- Housing of a 120 mm fan: 120 × 120 × 25 mm, through holes on 105 mm square for 1.2 mm spring wires. 40,000 a year.
- Datum: outlet face, on the axis; z toward the inlet.
- Rotor: 112 mm over the blades, z = 6 to 22; hub 44 mm, from z = 6.
- Two bearings, 8 mm diameter, 4 mm wide, from z = 2.6 and z = 11, bonded. A 6 mm retaining ring is pushed on sideways below the first.
- Circuit board: 39 mm, bore 11.4 mm, underside at z = 3.5, with a 2 mm keying hole at (-6, -14). Stator: bore 11.1 mm, z = 9.5 to 15.5.
- Four 1.1 mm cores run from the board to the rim, held there by a glued clamp 11 mm long with legs 4.2 mm deep.
- A 38 mm label closes the bearing bore.
- Rubber corner pads with 2.4 mm pegs at (56, 42) and (42, 56), at every corner, both faces.

One moulding in PBT-GF30 V0 joins duct, struts and motor seat, so the bearings and the duct share one axis. The grade must be the flame-retardant one, as the frame carries the motor and its board.

The throat's radius is 57 mm at the outlet and grows slightly toward the inlet for draft, which leaves the blades about 1.1 mm at the tightest place. The barrel wall is about 2 mm. Four side slides form the outside between the two flanges.

Four curved struts carry the seat. They end at z = 4.5, 1.5 mm before the blades. One is 12.3 mm wide and holds a 3 mm deep trough for the cores; its inner wall is open near the seat, so the lead slips in from the side. A tab and a slot in the flange guide the lead out, and two slots take the clamp's legs.

The 11 mm bearing tube has 8.03 mm seats against inner shoulders. A step carries the board and a post keys it. A pocket under the label lets the retaining ring in. Peg holes have a lead-in.

CAD program (CadQuery, mm):

```python
"""Fan frame."""

from math import radians, tan
import cadquery as cq

FAN, FAN_T, FAN_CORNER, FAN_FLANGE, FAN_HOLES, FAN_HOLE = 120, 25, 7, 4, 105, 4.4
THROAT_R, BARREL_R, FLARE_R, FLARE_H, FAN_WALL, LAND_W = 57, 59.3, 64.5, 6, 1.5, 25
INLET_STEPS, STEP_RUN, STEP_RISE = 5, 1.3, 1
SEAT_R, SEAT_T, LABEL_D, LABEL_T = 22.5, 1.8, 38, 0.2
STRUT_CENTRE, STRUT_R, STRUT_W, STRUT_H, STRUT_START, STRUT_SWEEP, CHANNEL_R = (63.2, -20.7), 88.8, 2.4, 4.5, 162, 44, 76.5
LANDING_AT, LANDING_W, WIDE_LANDING_AT, WIDE_LANDING_W = -22.5, 14, 155.5, 21  # where the struts meet the throat: degrees, width
SLOT_R, SLOT_W, SLOT_AT, SLOT_ARC, MOUTH_Y, MOUTH_W = 63.2, 2.8, 150, 8, 25, 4  # the lead's slot through the flange, and its mouth
CHANNEL_H, CHANNEL_START, CHANNEL_END, GAP_END = 3, 7, 48, 20  # the trough's inner wall stops short of the seat, so that the lead slips in from the side
TAB_T, TAB_R, TAB_ARC = 1.2, (77.9, 82.5), (31.5, 35.5)  # radii and angles about the strut's centre
CLAMP_R = 60
CLAMP_AT = 156
CLAMP_L = 11
CLAMP_W = 1.6
NECK_W = 6.6
CLAMP_LEG = 4.2
CLAMP_PLAY = 0.04
PEG_D = 2.4
PEG_LEAD = 0.5
PEGS = [(56, 42), (42, 56)]
RING_D = 6
BEARING_D = 8
BEARING_W = 4
BEARING_Z = (2.6, 11)
BEARING_PLAY = 0.03
RING_POCKET = 14
TUBE_D = 11
TUBE_H = 16
STATOR_Z = 9.5
STATOR_H = 6
BOARD_T = 1
BOARD_Z = 3.5
KEY_AT = (-6, -14)
KEY_D = 1.8
SIDES = (-1, 1)


def spun(body, angle):
    """A body turned about the fan's axis."""
    return body.rotate((0, 0, 0), (0, 0, 1), angle)


def turned(points, arc=360, start=0, at=(0, 0)):
    """A profile of (r, z) revolved about an upright axis."""
    body = cq.Workplane("XZ").polyline(points).close().revolve(arc, (0, 0, 0), (0, 1, 0))
    return spun(body, start).translate((*at, 0))


def block(x0, x1, y0, y1, z0, z1, draft=0, r=0):
    """A box that narrows by its draft from z0 toward z1."""
    sections = []
    for z, less in ((z0, 0), (z1, abs(z1 - z0) * tan(radians(draft)))):
        section = cq.Sketch().rect(abs(x1 - x0) - 2 * less, abs(y1 - y0) - 2 * less)
        if r:
            section = section.vertices().fillet(r - less)
        sections.append(section.moved(cq.Location(cq.Vector((x0 + x1) / 2, (y0 + y1) / 2, z))))
    return cq.Workplane().placeSketch(*sections).loft(ruled=True)


def strut_arc(profile, quarter, start=0, end=STRUT_SWEEP):
    """A section of (r, z) swept along the curve of one strut, from the motor seat outward."""
    return spun(turned(profile, arc=end - start, start=STRUT_START - end, at=STRUT_CENTRE), 90 * quarter)


def throat(z0, z1):
    return [(THROAT_R + z * 0.015, z) for z in (z0, z1)]


def outlet_flare():
    """The outlet's cone, cut off by the four sides and left out where the struts land."""
    inner = FAN / 2 - FAN_WALL
    flare = turned([(0, 0), (FLARE_R, 0), (THROAT_R - 1, FLARE_H + 1), (0, FLARE_H + 1)])
    flare = flare.intersect(block(-inner, inner, -inner, inner, 0, FLARE_H + 1, 2))
    landing = block(50, 70, -LANDING_W / 2, LANDING_W / 2, FLARE_H + 2, -1, draft=20)
    for quarter in range(4):
        flare = flare.cut(spun(landing, LANDING_AT + 90 * quarter))
    wide_landing = block(50, 70, -WIDE_LANDING_W / 2, WIDE_LANDING_W / 2, FLARE_H + 2, -1, draft=15)
    return flare.cut(spun(wide_landing, WIDE_LANDING_AT))


def lead_channel():
    """The trough for the lead in the wide strut, its neck through the rim, and the slots for the clamp's legs."""
    trough = strut_arc([(CHANNEL_R + 1.6, 0), (STRUT_R - 1.9, 0), (STRUT_R - 2.3, CHANNEL_H), (CHANNEL_R + 2, CHANNEL_H)], 1, CHANNEL_START, CHANNEL_END)
    trough = trough.intersect(turned([(SEAT_R, 0), (THROAT_R - 1.5, 0), (THROAT_R - 1.6, STRUT_H), (SEAT_R, STRUT_H)]))
    neck = block(THROAT_R - 4, SLOT_R - 0.5, -NECK_W / 2, NECK_W / 2, 0, CHANNEL_H, draft=1)
    w, end = (CLAMP_W + CLAMP_PLAY) / 2, CLAMP_L / 2 + 0.15
    for s in SIDES:
        neck = neck.union(block(CLAMP_R - w, CLAMP_R + w, s * (NECK_W / 2 - 0.2), s * end, 0, CLAMP_LEG))
    return trough.union(spun(neck, CLAMP_AT))


def lead_windows():
    """Openings in the trough: its floor at the motor and over the tab, and the gap in its inner wall."""
    def window(r0, r1, a0, a1, z):
        return strut_arc([(r0, z), (r1, z), (r1, STRUT_H), (r0, STRUT_H)], 1, a0, a1)
    gap = window(CHANNEL_R - 1, CHANNEL_R + 3, CHANNEL_START, GAP_END, 0).cut(turned([(0, 0), (SEAT_R, 0), (SEAT_R - 0.1, STRUT_H), (0, STRUT_H)]))
    return [window(CHANNEL_R + 2.2, STRUT_R - 2.6, CHANNEL_START, GAP_END, SEAT_T), window(TAB_R[0] - 0.2, TAB_R[1] + 0.2, TAB_ARC[0] - 0.2, TAB_ARC[1] + 0.2, TAB_T), gap]


def ring_pocket():
    w = RING_D / 2 + 0.8
    return block(-RING_POCKET, 0, -w, w, 0, BEARING_Z[0] + 0.1, draft=1, r=1)


def fan_outside():
    """Two square flanges on a ribbed barrel, with a flat land at the middle of each side."""
    h, mid = FAN / 2, FAN_T / 2
    half = [(0, 0), (90, 0), (90, FAN_FLANGE - 0.3), (BARREL_R + 3, FAN_FLANGE + 0.3), (BARREL_R, FLARE_H + 1.3), (BARREL_R, mid - 0.8), (BARREL_R + 2, mid - 0.6)]
    body = (
        turned(half + [(r, FAN_T - z) for r, z in reversed(half)])
        .union(cq.Workplane().box(FAN, LAND_W, FAN_T, centered=(True, True, False)))
        .union(cq.Workplane().box(LAND_W, FAN, FAN_T, centered=(True, True, False)))
        .intersect(block(-h, h, -h, h, 0, FAN_T, r=FAN_CORNER))
    )
    # arrows for the air and the turning
    arrow = [(-3, -0.7), (1, -0.7), (1, -1.8), (3.5, 0), (1, 1.8), (1, 0.7), (-3, 0.7)]
    arrows = (
        cq.Workplane("YZ", origin=(-h, 0, 0))
        .polyline([(v, 9.5 - u) for u, v in arrow]).close()
        .polyline([(-1 - u, 17 - v) for u, v in arrow]).close()
        .extrude(0.3)
    )
    return body.cut(arrows)


a = FAN / 2 - FAN_WALL
frame = fan_outside()
frame = frame.cut(turned([(0, 0), *throat(0, FAN_T), (0, FAN_T)]))
frame = frame.cut(outlet_flare())
steps = [(THROAT_R + 0.8 + k * STEP_RUN + tread, FAN_T - FLARE_H + (k + 1) * STEP_RISE + tread / 20) for k in range(INLET_STEPS) for tread in (0, 1)]
inlet = turned([(0, FAN_T - FLARE_H), (THROAT_R, FAN_T - FLARE_H), *steps, (FLARE_R, FAN_T), (0, FAN_T)])
frame = frame.cut(inlet.intersect(block(-a, a, -a, a, FAN_T, FAN_T - FLARE_H, 2)))

# struts and motor seat
vane = [(STRUT_R - STRUT_W, 0), (STRUT_R, 0), (STRUT_R - 1.2, STRUT_H), (STRUT_R - STRUT_W + 0.15, STRUT_H)]
wide = [(CHANNEL_R, 0), (STRUT_R, 0), (STRUT_R - 0.6, STRUT_H), (CHANNEL_R + 0.3, STRUT_H)]
inside = turned([(SEAT_R - 1, 0), (THROAT_R + 1, 0), (THROAT_R + 1, STRUT_H), (SEAT_R - 1, STRUT_H)])
for strut in [strut_arc(vane, q) for q in (0, 2, 3)] + [strut_arc(wide, 1, 0, CHANNEL_END)]:
    frame = frame.union(strut.intersect(inside))
r, bore, z0, z1 = TUBE_D / 2, (BEARING_D + BEARING_PLAY) / 2, BEARING_Z[0] + BEARING_W, BEARING_Z[1]
frame = frame.union(turned([
    (bore + 0.2, LABEL_T), (LABEL_D / 2 + 0.2, LABEL_T), (LABEL_D / 2 + 0.3, 0), (SEAT_R, 0), (SEAT_R - 0.1, STRUT_H), (SEAT_R - 1.7, STRUT_H), (SEAT_R - 1.8, SEAT_T),
    (r + 1.2, SEAT_T), (r + 1.1, BOARD_Z), (r + 0.1, BOARD_Z), (r, STATOR_Z), (r, STATOR_Z + STATOR_H), (r - 0.3, TUBE_H), (bore + 0.2, TUBE_H), (bore, z1 + BEARING_W),
    (bore, z1), (bore - 0.55, z1), (bore - 0.6, z0), (bore, z0), (bore, BEARING_Z[0]),
]))
frame = frame.cut(ring_pocket())
frame = frame.union(turned([(0, SEAT_T), (KEY_D, SEAT_T), (KEY_D - 0.1, BOARD_Z), (KEY_D / 2, BOARD_Z), (KEY_D / 2, BOARD_Z + BOARD_T), (KEY_D / 4, BOARD_Z + KEY_D), (0, BOARD_Z + KEY_D)], at=KEY_AT))

# the lead's way: trough, tab, and a slot through the flange that opens to the side
frame = frame.cut(lead_channel())
frame = frame.union(strut_arc([(TAB_R[0], 0), (TAB_R[1], 0), (TAB_R[1], TAB_T), (TAB_R[0], TAB_T)], 1, *TAB_ARC))
for opening in lead_windows():
    frame = frame.cut(opening)
r0, r1 = SLOT_R - SLOT_W / 2, SLOT_R + SLOT_W / 2
frame = frame.cut(turned([(r0, 0), (r1, 0), (r1 - 0.1, FLARE_H), (r0 + 0.1, FLARE_H)], SLOT_ARC, SLOT_AT))
frame = frame.cut(block(-FAN / 2 - 1, -THROAT_R - 0.5, MOUTH_Y - MOUTH_W / 2, MOUTH_Y + MOUTH_W / 2, 0, FLARE_H, draft=1))

# corner holes and the pads' peg holes
frame = frame.cut(cq.Workplane().rarray(FAN_HOLES, FAN_HOLES, 2, 2).circle(FAN_HOLE / 2).extrude(FAN_T))
peg_r, lead = PEG_D / 2, 2 * PEG_LEAD
peg_hole = [(0, 0), (peg_r + PEG_LEAD, 0), (peg_r, lead), (peg_r, FAN_T - lead), (peg_r + PEG_LEAD, FAN_T), (0, FAN_T)]
for x, y in PEGS:
    for i in SIDES:
        for j in SIDES:
            frame = frame.cut(turned(peg_hole, at=(i * x, j * y)))

result = frame
```
